By this handle one gloved hand pulls a 7.1 kg battery up out of a drone, dozens of times a day; allow for a snatch of twice its weight. It joins the top of a case that closes from both sides round it.

From the middle of that top, the case has two slots at x ±88, each 12.4 mm long and 8.2 mm wide, in a 2.5 mm wall, with free room down to 11 mm below the outer surface. A push switch with a 19 mm bezel, 2.5 mm high, sits in the middle and must stay in reach of a finger. Rain, mud and spray chemicals get on it. 200 a year are needed.

At 200 a year I avoid a mould: the handle is a flat shape, cut by laser from 8 mm acetal plate, which is tough, slides well and takes up hardly any water.

Its feet are T-shaped. Necks 12 mm wide stand in the slots, and 24 mm wide bars under the wall hold the pull, so closing the case locks the handle in without a screw. The bars end 7.8 mm below the surface, inside the free room. Shoulders 0.2 mm above the case keep it from rocking far.

The grip is 10 mm high and stands 50 mm above the case, with about 115 mm between its legs. That is wide enough for a gloved hand, and high enough: a hand needs about 50 mm under a handle. Over the switch 47.5 mm are left. With the grip at 25 mm it would be only 22.5 mm, so thick gloved fingers would jam there and could press the switch during the lift.

A snatch of 140 N, even taken at one point of a 122 mm span, bends the grip by 4.3 N m. On 8 × 10 mm that is 32 MPa, about half of what acetal bears. The legs, 8 mm wide at their slimmest, take at most half that moment: 25 MPa.

The model, in OpenSCAD:

```openscad
// Battery handle. Its feet are shut in between the case's halves. Drawn flat: y points up from the case's top, and the middle of that top lies at z = 4.

$fn = 96;

CASE_WALL = 2.5;
HANDLE_X = 88;
HANDLE_T = 8;

function xy(p) = [p[0], p[1]];
function unit(v) = v / norm(v);

// The points of one corner: the corner itself, or an arc of radius p[2].
function corner(before, p, after) =
    is_undef(p[2]) ? [xy(p)] :
    let (
        here = xy(p),
        r = p[2],
        a = unit(xy(before) - here),
        b = unit(xy(after) - here),
        half_angle = acos(a * b) / 2,
        centre = here + unit(a + b) * r / sin(half_angle),
        spoke = here + a * r / tan(half_angle) - centre,
        start = atan2(spoke[1], spoke[0]),
        sweep = sign(cross(-a, b)) * (180 - 2 * half_angle),
        steps = ceil($fn * abs(sweep) / 360)
    )
    [for (i = [0:steps]) centre + r * [cos(start + sweep * i / steps), sin(start + sweep * i / steps)]];

// A face through (x, y) corners; a third number rounds that corner.
module outline(points) {
    n = len(points);
    polygon([for (k = [0:n - 1]) each corner(points[(k + n - 1) % n], points[k], points[(k + 1) % n])]);
}

// The +x half of a symmetric outline, followed by its mirror image.
function both_sides(half) =
    concat(half, [for (i = [len(half) - 1:-1:0]) [-half[i][0], half[i][1], half[i][2]]]);

// A flat piece on z = 0.
module plate(points, t) {
    linear_extrude(height = t) outline(points);
}

x = HANDLE_X;
under = -CASE_WALL - 0.3;
// the grip's underside stands 50 above the case, so that a gloved hand clears the switch
half = [
    [x - 30, 50, 8], [x - 20, 0.2], [x - 6, 0.2], [x - 6, under], [x - 12, under],
    [x - 12, under - 5], [x + 12, under - 5], [x + 12, under], [x + 6, under], [x + 6, 0.2],
    [x + 22, 0.2], [x + 22, 8, 2], [x - 12, 8, 4], [x - 24, 60, 12]
];

plate(both_sides(half), HANDLE_T);
```
